A rider raises the motorcycle by treading on this lever on the stand's left leg. The datum is a point on the leg's centre line, 38 mm above the ground when parked.

The leg is a 22 mm steel tube. Going up from the datum it leans 20 degrees toward the motorcycle's middle and 6 degrees rearward. The lever leaves it to the rear. A gusset above the lever will support it up to 52 mm from the datum.

The tread must be straight and level for at least 40 mm, square to the motorcycle's length. It should lie 90 to 130 mm behind the datum and between 45 and 135 mm outboard of it, with 25 mm of air below when parked. A boot may put 700 N anywhere on it, right to the end. It has to be bright and resist salt. Yearly need: 20,000.

Solid bar suits a lever with a free end, because it needs no cap, vent or drain. I use S355, 14 mm in diameter. Bare, it would rust, so it is chrome-plated over nickel with the rest of the stand, after welding.

The worst section is where the gusset lets go. With 700 N at the tip, bending is 61 N·m, or 225 MPa, and 44 N·m of twist brings the combined stress to 265 MPa. A 12 mm bar would reach about 360 MPa from bending alone, over its yield.

The stem leans outward by 22 degrees and is 114 mm long to the corner. The tread runs 67 mm on from there. Between them is one bend of 28 mm radius, twice the diameter, which leaves 47 mm of straight tread, 30 mm above the ground.

The tip has a 1 mm chamfer for the rider's shoe. The other end is hole-sawn to a 22 mm saddle for the leg. A stamp of twice the load would still bend the lever.

The part in CadQuery (millimetres):

```python
"""Foot lever. Origin at the datum, on the centre line of the left leg; x inboard, y up the stand, z rearward.

Parked, the stand tips 6 degrees rearward: y leans that far from upright, and z dips that far below level.
"""

from math import cos, radians, sin, tan
import cadquery as cq

TUBE_D = 22
SPLAY = 20
LEVER_D = 14
LEVER_H = 114
LEVER_LEAN, LEVER_RAKE = 22, 5  # outward, and toward +y
TREAD_L, LEVER_R, LEVER_CHAMFER = 67, 28, 1


def shin(side):
    """The direction down a leg where the lever joins it; side -1 is the left leg."""
    return cq.Vector(side * tan(radians(SPLAY)), -1, 0).normalized()


STEM = cq.Vector(
    -cos(radians(LEVER_RAKE)) * sin(radians(LEVER_LEAN)),
    sin(radians(LEVER_RAKE)),
    cos(radians(LEVER_RAKE)) * cos(radians(LEVER_LEAN)),
)
TREAD = cq.Vector(-1, 0, 0)

knee = STEM * LEVER_H
path = cq.Wire.makePolygon([cq.Vector(0, 0, 0), knee, knee + TREAD * TREAD_L]).fillet(LEVER_R)

# saddle for the leg
saddle = (
    cq.Workplane(cq.Plane(origin=(0, 0, 0), normal=shin(-1)))
    .circle(TUBE_D / 2)
    .extrude(TUBE_D, both=True)
)

lever = (
    cq.Workplane(cq.Plane(origin=(0, 0, 0), normal=STEM))
    .circle(LEVER_D / 2)
    .sweep(path)
    .faces("<X")
    .edges()
    .chamfer(LEVER_CHAMFER)
    .cut(saddle)
)

result = lever
```
